- Supports the inner end of a long quarter-turn latch, so that the lid's pull doesn't bend the plastic panel in which the latch sits.
- Datum: the front face of a steel upstand, and the latch's axis, which is square to it.
- The upstand has two M8 threads, 13 mm to each side and 92 mm below the axis. It ends 73 mm below the axis.
- The latch is a tube of 16 mm. It is held in the panel 24 mm behind the face, and its claw sits 84 mm ahead of it.
- The hook that the claw catches begins 70 mm ahead of the face. Switches leave 40 mm free on each side of the axis.
- The claw is pulled up with 150 N.
- The panel's place varies by about 2 mm sideways, and the lid seal's squeeze must be adjustable.
- Damp, ammonia. 300 a year.

The nearer the support stands to the claw, the less the latch levers on the plastic panel. A Z-shaped bracket steps forward from the upstand and meets the tube 51 mm ahead of the face, still 16 mm short of the hook.

The rest then carries 150 × 108 / 75 = 216 N. Over the 48 mm step that is 10.4 N m. The weakest section runs through the two bolt slots, where 32 by 6 mm remain, and sees 54 MPa. So 6 mm sheet, 50 mm wide, is ample in 304, which also needs no coating in this air.

Two kinds of slot do the adjusting. The upright ones at the M8 bolts give 5 mm of travel and set how hard the latch draws the lid onto its seal. The level one round the tube is 16.5 mm high and lets it move 2.7 mm to either side. Blank and slots are laser-cut before the two bends.

The part in CadQuery (millimetres):

```python
"""Latch rest. Carries the inner end of the latch from the steel upstand, in a level slot; its upright slots set how far the lid's seal is squeezed.

The origin lies on the floor under the middle of the robot's wheel axle, with x to the rear and z up.
The upstand's front face is at x = 426, the latch's axis at y = 0, z = 415."""

import cadquery as cq
from cadquery.selectors import NearestToPointSelector as Nearest

SIDES = -1, 1
WALL = 6
PANEL_PLAY = 8
PANEL_X = 450
LATCH_AT = (0, 415)
SET_TRAVEL = 5
REST_X, REST_ZS, REST_W, REST_T, REST_BOLTS = 378, (305, 376, 437), 50, 6, [(s * 13, 323) for s in SIDES]
PLATE = 10
BACK_X = PANEL_X - WALL - PANEL_PLAY
BEND_R = 9  # inside radius

CLEAR = {3: 3.4, 4: 4.5, 5: 5.5, 6: 6.6, 8: 9, 10: 11}

x, (low, step, top) = BACK_X - PLATE, REST_ZS

# The bent strip
rest = (
    cq.Workplane("XZ")
    .polyline([
        (x, low),
        (x, step),
        (REST_X, step),
        (REST_X, top),
        (REST_X - REST_T, top),
        (REST_X - REST_T, step - REST_T),
        (x - REST_T, step - REST_T),
        (x - REST_T, low),
    ])
    .close()
    .extrude(REST_W / 2, both=True)
)
rest = rest.edges(
    Nearest((x - REST_T, 0, step - REST_T)) + Nearest((REST_X, 0, step))
).fillet(BEND_R)
rest = rest.edges(
    Nearest((x, 0, step)) + Nearest((REST_X - REST_T, 0, step - REST_T))
).fillet(BEND_R + REST_T)

# Upright slots for the bolts
bolt_slots = (
    cq.Workplane("YZ", origin=(x, 0, 0))
    .pushPoints(REST_BOLTS)
    .slot2D(SET_TRAVEL + CLEAR[8], CLEAR[8], 90)
    .extrude(-REST_T)
)

# Level slot for the latch
latch_slot = (
    cq.Workplane("YZ", origin=(REST_X, 0, 0))
    .center(*LATCH_AT)
    .slot2D(SET_TRAVEL + 16.5, 16.5)
    .extrude(-REST_T)
)

result = rest.cut(bolt_slots).cut(latch_slot)
```
